In a prosthetic foot, a 6 mm steel leaf spring is bolted between a titanium adapter and a second steel leaf. Each step puts about 190 N·m through the joint, and the faces must not fret where they rub. Something has to separate them on each side of the thick leaf, so one foot takes two: 4,000 a year. The clamped stem is 46 mm long, 28 mm wide at its top and wider below. Two M8 bolts pass through it, 9 and 29 mm from the top edge. The gap we can allow is 1 mm at most, and water gets in.

Fretting starts where two hard faces slide by microns under pressure. A polyester film between them takes up that movement and doesn't corrode. It must also be thin, because a thick soft layer would creep and let the bolts go slack. I use 0.5 mm PET sheet.

The outline is 28 × 46 mm, with 4 mm corners. It covers the whole clamped length and matches the stem's width at the top, so nothing sticks out there. The two 8.5 mm holes clear the M8 bolts and hold the shim in place without glue.

It is flat and symmetrical from side to side, so the same piece fits both faces of the leaf. Laser cutting makes outline and holes in one pass and needs no tool.

The model, in CadQuery:

```python
"""Leaf shim."""

import cadquery as cq

SPRING_TOP = 150
BOLT_ZS, BOLT_HOLE = (141, 121), 8.5
SHIM_W, SHIM_T = 28, 0.5  # a polyester shim on each side of the forefoot spring keeps it from fretting
FORE_STEM = 46
FORE_TIP_R = 4

result = (
    cq.Workplane("XY")
    .box(SHIM_W, FORE_STEM, SHIM_T, centered=(True, True, False))
    .edges("|Z")
    .fillet(FORE_TIP_R)
    .translate((0, -FORE_STEM / 2, 0))
    .cut(
        cq.Workplane("XY")
        .pushPoints([(0, z - SPRING_TOP) for z in BOLT_ZS])
        .circle(BOLT_HOLE / 2)
        .extrude(SHIM_T)
    )
)
```
